At each end of a laser cutter's moving beam, a mirror turns the light through 90 degrees. This part carries the mirror's upright plate out from the trolley. Datum for the right side: under the mirror's centre, level with the trolley's underside; x outboard, y rearward.

Mating parts:
- The trolley overhead ends at x = -24, with M4 threads at (-56, 17) and (-36, 17), open below.
- The upright stands at 45 degrees. Its foot is level with the trolley's underside, 45 mm wide and 7 mm thick, with M3 threads from below at (18.4, 1.4) and (-1.4, -18.4).

Other needs:
- The mirror must adjust along x, by at least 2 mm outboard and 0.5 mm inboard.
- Roller posts stand inboard of x = -67.
- The mirror unit weighs about 0.15 kg and is accelerated at 10 m/s².
- The left side mirrors the right. 600 a year in all.

Trolley and upright meet the same level, one from above each end, so a flat plate under both will do. I cut it by laser from 6 mm 6061-T6 and drill the small holes in a jig.

A flat plate with plain holes can be turned over, so the same piece serves left and right.

The outer end is cut at 45 degrees, flush with the upright's back and as wide as its 45 mm foot. Behind that the plate widens to a 50 mm deep root under the trolley. The load is small: 0.15 kg at 10 m/s² is 1.5 N.

Two slots, 10 mm long and 4.5 mm wide, take the trolley screws. They let the mirror move 3 mm outboard. The inner edge lies at x = -66, so the roller posts limit movement inboard to 1 mm.

The model, in FreeCAD:

```python
"""Mirror arm. Turned over, it serves the left side. z = 0 is the middle of its thickness, 3 mm below the trolley's underside."""

import math
import FreeCAD as App
import Part
from FreeCAD import Vector

GANTRY_Y = 182.5  # middle of the trolleys
LIGHT_Y, MIRROR_X = 123, 510  # the light axis along the beam, and where it meets the second mirrors
CLEAR = {3: 3.4, 4: 4.5, 5: 5.5, 6: 6.6}
TROLLEY_L = 108
TILT_T = 7
TILT_GAP = 1.5
CELL_T = 10
CELL_LIP = 3
UPRIGHT_W = 45
ARM_T = 6
ARM_IN = 444
ROOT2 = math.sqrt(2)
MIRROR_BACK = CELL_T - CELL_LIP + TILT_GAP  # from a mirror's face to the fixed plate


def pair(span):
    return (-span / 2, span / 2)


def plate(corners, thickness):
    """A plate through corners, its middle at z = 0; a third value rounds that corner."""
    points = [Vector(c[0], c[1], -thickness / 2) for c in corners]
    solid = Part.Face(Part.makePolygon(points + points[:1])).extrude(Vector(0, 0, thickness))
    for x, y, radius in (c for c in corners if len(c) == 3):
        edges = [e for e in solid.Edges if e.CenterOfMass.distanceToPoint(Vector(x, y, 0)) < 0.001]
        solid = solid.makeFillet(radius, edges)
    return solid


def slot(x, y, length, width, thickness):
    """A slot along x, by its overall length."""
    r, half, z = width / 2, (length - width) / 2, -thickness / 2
    a, b = Vector(x - half, y - r, z), Vector(x + half, y - r, z)
    c, d = Vector(x + half, y + r, z), Vector(x - half, y + r, z)
    wire = Part.Wire([
        Part.LineSegment(a, b).toShape(),
        Part.Arc(b, Vector(x + length / 2, y, z), c).toShape(),
        Part.LineSegment(c, d).toShape(),
        Part.Arc(d, Vector(x - length / 2, y, z), a).toShape(),
    ])
    return Part.Face(wire).extrude(Vector(0, 0, thickness))


ARM_SCREWS = [(454, 140), (474, 140)]  # on the right, in the kit's own x and y
PLATE_BACK = MIRROR_BACK + TILT_T
UPRIGHT_FOOT_HOLES = [(x, MIRROR_BACK + TILT_T / 2) for x in pair(28)]


def behind_mirror(across, back):
    """A point of the mirror arm, whose origin lies under the right second mirror."""
    return ((across + back) / ROOT2, (across - back) / ROOT2)


ARM_FRONT, ARM_SLOT_L = GANTRY_Y - TROLLEY_L / 2 + 2 - LIGHT_Y, 10
ARM_REAR = ARM_FRONT + 50
ARM_OUTLINE = [(ARM_IN - MIRROR_X, ARM_FRONT), (-UPRIGHT_W / ROOT2 - ARM_FRONT, ARM_FRONT, 6), behind_mirror(-UPRIGHT_W / 2, PLATE_BACK),
               behind_mirror(UPRIGHT_W / 2, PLATE_BACK), (UPRIGHT_W / ROOT2 - ARM_REAR, ARM_REAR), (ARM_IN - MIRROR_X, ARM_REAR)]
ARM_SLOTS = [(x - MIRROR_X, y - LIGHT_Y) for x, y in ARM_SCREWS]
ARM_HOLES = [behind_mirror(x, z) for x, z in UPRIGHT_FOOT_HOLES]

arm = plate(ARM_OUTLINE, ARM_T)
for x, y in ARM_SLOTS:
    arm = arm.cut(slot(x, y, ARM_SLOT_L, CLEAR[4], ARM_T + 2))
for x, y in ARM_HOLES:
    arm = arm.cut(Part.makeCylinder(CLEAR[3] / 2, ARM_T + 2, Vector(x, y, -ARM_T / 2 - 1)))

result = arm
Part.show(result)
```
